Behind the sweeping roller of a floor robot, dirt must not escape to the rear. We need something that closes the gap there and lets the roller pick the dirt up again.

The roller's axis is the datum, 20 mm above the floor. Its blades sweep a radius of 20 mm. Around it is a plastic guard plate with a mouth 138 mm long, whose rear edge lies 16 mm behind the axis. The plate is 2 mm thick, and its faces are 4 and 6 mm above the floor. The part drags over tiles, joints and short carpet at 0.3 m/s, among grit and water, and rides over door strips 7 mm high, when the whole head can lift. One per robot, 100,000 a year.

A plain strip of EPDM does this. It bends over joints and strips, and water doesn't harm it. It is 1 mm thick and stamped from sheet on a steel-rule die, which suits a flat piece.

It is 6 mm high. The upper 2 mm are glued to the edge of the mouth, and the lower 4 mm hang free and just reach the floor. The roller sets the upper limit. The strip's front face lies 15 mm behind the axis and its top 14 mm below it, a distance of 20.5 mm, so the blades pass with 0.5. One millimetre higher it would be 19.8 mm, and they would strike it.

At 134 mm it ends 2 mm short of the mouth at each side, which leaves room to place it. The corners are rounded by 0.5 mm.

The part in CadQuery (millimetres):

```python
"""Squeegee, drawn lying flat: in the robot y points up and z forward.
The origin is the middle of its rear face, 16 mm behind the roller's axis and 17 mm below it."""

import cadquery as cq

PIVOT_Z = 20
ROLLER_HALF = 70
HOOD_DEPTH = 14

result = (
    cq.Workplane("XY")
    .rect(2 * ROLLER_HALF - 6, PIVOT_Z - HOOD_DEPTH)
    .extrude(1)
    .edges("|Z")
    .fillet(0.5)
)
```
